Between the two halves of a pool robot's brush we need a bearing for their inner ends. It should hide as little floor from the brush as possible, and come off from below for service.

From the brush's axis, on the robot's centre plane:
- each half has a steel journal of 6 mm, from 0.5 to 6.5 mm off the plane; beyond that its core turns; the journal is the end of an axle that draws out sideways once the drive wheel is off;
- the fins begin 3.5 mm off the plane, outside a radius of 19.5 mm;
- the hull's belly is 20.5 mm below, the rear wall of the brush's well 41.7 mm behind, its roof 43.5 mm above; a round of 42 mm radius joins wall and roof;
- the belly has a boss with a cored 2.95 mm hole, 50.5 mm behind;
- the floor is 39.3 mm below.

Loads: 3 N down from the brush's weight, and 75 N up if the robot is set down on its brush. The journals turn at 98 rpm, wet and ungreased. 20,000 a year.

Acetal runs on steel in plain water, so bearing and bracket can be one moulding. A plate only 3.5 mm thick stands between the fins, 1.75 mm clear of each side. A tapered boss, 12 mm across at its root, widens the bearing to 6.1 mm on each side, with a 6.3 mm bore.

The upward load sets the plate's height: its top touches the well's roof above the journals, so the 75 N goes straight into the hull and not through the screw. A foot 12 mm wide and 5 mm thick lies under the belly and takes one 3.5 mm thread-forming screw from below; of a screw 13 mm long, 8 mm hold in the boss.

The weak place is the neck where foot meets plate. The brush's 3 N hangs 42 mm ahead of it. A foot 3 mm thick that ended at the well's rear wall would leave a neck of only 3.5 x 3 mm: 3 x 42 / 5.25 = 24 MPa. That is safe at rest, but acetal yields at about 65 MPa, 2.7 times as much, and a drop of 100 mm that stops within 10 mm brings 11 times, 264 MPa. So the foot is 5 mm thick and runs on forward for 5 mm at its full width, on both sides of the plate. Its front edge stays 2.8 mm clear of the turning fins, which reach 39.5 mm from the axis; they are soft, and bend past it when a half of the brush goes in or out. Acetal cracks from sharp corners, so a round of 2 mm fills the one where the plate rises from the foot; the hull's edge is itself rounded by 4.7 mm there and leaves it room. The highest stress lies beside the screw's 3.9 mm hole: 3 x 50.5 / 33.75 = 4.5 MPa at rest, 49 MPa in that drop. Drop tests must decide whether harder drops need a gusset as well.

CAD program (FreeCAD, mm):

```python
"""Brush support.
x runs across the robot from its centre plane, y forward, z up; the brush's axis lies at y = 137, z = 38.5."""

import math
import FreeCAD as App
import Part
from FreeCAD import Vector

TRACK_R = 70
AXLE_Y, AXLE_Z = 114, TRACK_R
BELLY_Z = 18
DRAFT = 1
CASE_SCREW = 3.5  # thread-forming screw
CLEARANCE = {CASE_SCREW: 3.9}
ARCH_Y, ARCH_Z = 95, 82  # the brush's well
SUPPORT_SCREW_Y, SUPPORT_T = 86.5, 3.5
FOOT_T, FOOT_LAP = 5, 5  # the foot's thickness, and how far it runs on beside the plate; both keep the neck whole in a drop
MODULE = 1.5
RING_TEETH = 75
BRUSH_TEETH = 23
BRUSH_Z = 38.5
BRUSH_Y = AXLE_Y + math.sqrt((MODULE * (RING_TEETH - BRUSH_TEETH) / 2) ** 2 - (BRUSH_Z - AXLE_Z) ** 2)
CORE_X = (6.5, 142.5)
AXLE_JOURNAL = 6
DOWN = Vector(0, 0, -1)
LEFT = Vector(-1, 0, 0)
RIGHT = Vector(1, 0, 0)


def tan(degrees):
    return math.tan(math.radians(degrees))


def outline(corners, x):
    """A closed wire through corners (y, z) or (y, z, radius), in the plane at x."""
    points = [Vector(x, c[0], c[1]) for c in corners]
    bends = []
    for k, (p, c) in enumerate(zip(points, corners)):
        a = (p - points[k - 1]).normalize()
        b = (points[(k + 1) % len(points)] - p).normalize()
        turn = math.atan2(a.cross(b).x, a.dot(b))
        left = RIGHT.cross(a + b).normalize()
        r = c[2] if len(c) > 2 else 0
        reach = r * math.tan(abs(turn) / 2)
        middle = p + left * math.copysign(r / math.cos(turn / 2) - r, turn)
        bends.append((p - a * reach, middle, p + b * reach, r))
    edges = []
    for bend, following in zip(bends, bends[1:] + bends[:1]):
        start, middle, end, r = bend
        if r:
            edges.append(Part.Arc(start, middle, end).toShape())
        edges.append(Part.LineSegment(end, following[0]).toShape())
    return Part.Wire(edges)


def peg(at, way, length, d, draft=0.0):
    """A pin or hole of diameter d at its root, which narrows by draft."""
    if draft:
        return Part.makeCone(d / 2, d / 2 - length * tan(draft), length, at, way)
    return Part.makeCylinder(d / 2, length, at, way)


def screw_hole(at, way, depth, d):
    """The hole that a screw of diameter d passes through."""
    return peg(at, way, depth, CLEARANCE[d])


def support_hole():
    return screw_hole(Vector(0, SUPPORT_SCREW_Y, BELLY_Z + 1), DOWN, FOOT_T + 2, CASE_SCREW)


y, z, low = BRUSH_Y, BRUSH_Z, BELLY_Z - FOOT_T
plate = [(ARCH_Y - 3, low), (ARCH_Y + 8, low, 10), (y + 17, z - 17, 16), (y + 18, z + 10, 16), (y + 8, ARCH_Z), (y, ARCH_Z), (y - 12, z + 18, 20),
         (ARCH_Y + 0.4, z - 8), (ARCH_Y + 0.2, BELLY_Z - 0.2, 2), (ARCH_Y - 3, BELLY_Z - 0.2)]  # the round runs out just inside the foot

support = Part.Face(outline(plate, -SUPPORT_T / 2)).extrude(RIGHT * SUPPORT_T)
foot = Part.makeBox(12, ARCH_Y + FOOT_LAP - (SUPPORT_SCREW_Y - 5.5), FOOT_T, Vector(-6, SUPPORT_SCREW_Y - 5.5, low))
bosses = [peg(Vector(0, y, z), way, CORE_X[0] - 0.4, AXLE_JOURNAL + 6, DRAFT) for way in (RIGHT, LEFT)]
support = support.multiFuse([foot, *bosses]).removeSplitter()
support = support.cut(peg(Vector(-10, y, z), RIGHT, 20, AXLE_JOURNAL + 0.3))
support = support.cut(support_hole())

result = support
Part.show(result)
```
